A rolled sheet cradle supports a patient's forearm and tilts on a pivot at its side. This part joins the two.

Datum: the pivot axis, which is the y axis; y 0 is below the cradle's middle, x runs along the forearm, z up.
- Cradle: outer radius 65.5 mm, lowest line at z 21. It has two holes for M4 screws, 14 mm apart along x.
- Pivot boss: a 22 mm collar that seats at y 23, with an 11.96 mm spigot running 8 mm further.
- A strut end and its knob, both 25 mm across, turn about the axis between y −10.5 and y 18.5.
- Load: 30 N downward, up to 80 mm from the middle of the cradle along x.
- Wiped daily; no sharp edges near the arm.
- 400 a year.

The shape is one constant section, so it is profiled from 6061 aluminium bar, 26 mm long. The cheek is then faced and reamed in one set-up, which keeps the pivot square to its seat.

The upper part is hollowed to 65.5 mm radius and supports the middle of the cradle over about 28 mm of its width. It is 7.5 mm thick at the middle, where two tapped M4 holes take the cradle's screws. Its underside is at z 13.5, 1 mm above the strut end and knob.

The cheek hangs beside them from y 23 to 32. At 9 mm thick it takes the whole 8 mm spigot in a 12 mm hole, where it is bonded. The worst tilting load is 30 × 80 = 2.4 N m. Over a bond of π × 12 × 8 = 302 mm² at 6 mm radius that is 1.3 MPa, low for a retaining compound.

The cheek's lower corners are rounded to 2 mm and its upper back edge to 5 mm. Left sharp, the edges round both end faces and along the two sides of the hollow would break the brief's rule on edges near the arm. So the profile rounds the hollow's two edges to 1 mm, and a 0.5 mm chamfer runs round both end faces and the open mouth of the pivot hole. The spigot ends 1 mm inside that mouth, so its bond keeps the full 8 mm.

CAD program (CadQuery, mm):

```python
"""Saddle."""

import cadquery as cq

END_Y = 166
LUG_T = 8
EYE_W = 14
ROSETTE_PROUD, TILT_BOSS_T = 0.75, 3.75  # from the strut end's face, and from the boss's seat, to the middle of the teeth that lock the two together
PILOT_D = 12
SADDLE_LEN, SADDLE_HALF, CHEEK_T, CHEEK_DROP, SADDLE_UNDER, SADDLE_RISE, SADDLE_PITCH = 26, 13, 9, 9, 13.5, 21, 14
CRADLE_Y = -190
CRADLE_R = 64
CRADLE_T = 1.5
HOLLOW_EDGE_R, EDGE_BREAK = 1, 0.5  # no sharp edges near the arm
STRUT_Y = -END_Y - LUG_T / 2 - 2 * ROSETTE_PROUD - EYE_W / 2
CHEEK_Y = STRUT_Y + EYE_W / 2 + ROSETTE_PROUD + TILT_BOSS_T - CRADLE_Y


def outline(corners):
    """A bar through (y, z) corners, as long as the saddle; a third number rounds its corner."""
    bar = cq.Workplane("YZ").polyline([corner[:2] for corner in corners]).close().extrude(SADDLE_LEN / 2, both=True)
    for y, z, *radius in corners:
        if radius:
            bar = bar.edges(cq.selectors.NearestToPointSelector((0, y, z))).fillet(radius[0])
    return bar


def saddle_body():
    """The saddle about the pivot: a cheek beside the strut's eye and a hollow for the cradle."""
    back = CHEEK_Y + CHEEK_T
    body = outline([(-SADDLE_HALF, SADDLE_UNDER, 2), (CHEEK_Y, SADDLE_UNDER), (CHEEK_Y, -CHEEK_DROP, 2), (back, -CHEEK_DROP, 2),
                    (back, SADDLE_RISE - 5, 5), (SADDLE_HALF, SADDLE_RISE + 4), (-SADDLE_HALF, SADDLE_RISE + 4)])
    cradle = (
        cq.Workplane("YZ")
        .center(0, SADDLE_RISE + CRADLE_T + CRADLE_R)
        .circle(CRADLE_R + CRADLE_T)
        .extrude(SADDLE_LEN, both=True)
    )
    return (
        body.cut(cradle)
        .edges("|X")
        .filter(lambda e: e.Center().z > SADDLE_RISE + 0.5)
        .fillet(HOLLOW_EDGE_R)  # the two sides of the hollow
    )


pivot_hole = cq.Workplane("XZ").circle(PILOT_D / 2).extrude(2 * (CHEEK_Y + CHEEK_T), both=True)
screw_holes = cq.Workplane("XY").rarray(SADDLE_PITCH, 1, 2, 1).circle(2).extrude(2 * SADDLE_RISE)  # M4

result = (
    saddle_body()
    .cut(pivot_hole)
    .cut(screw_holes)
    .faces("|X").edges().chamfer(EDGE_BREAK)  # round both end faces
    .faces(">Y").edges("%CIRCLE").chamfer(EDGE_BREAK)  # the pivot hole's open mouth
)
```
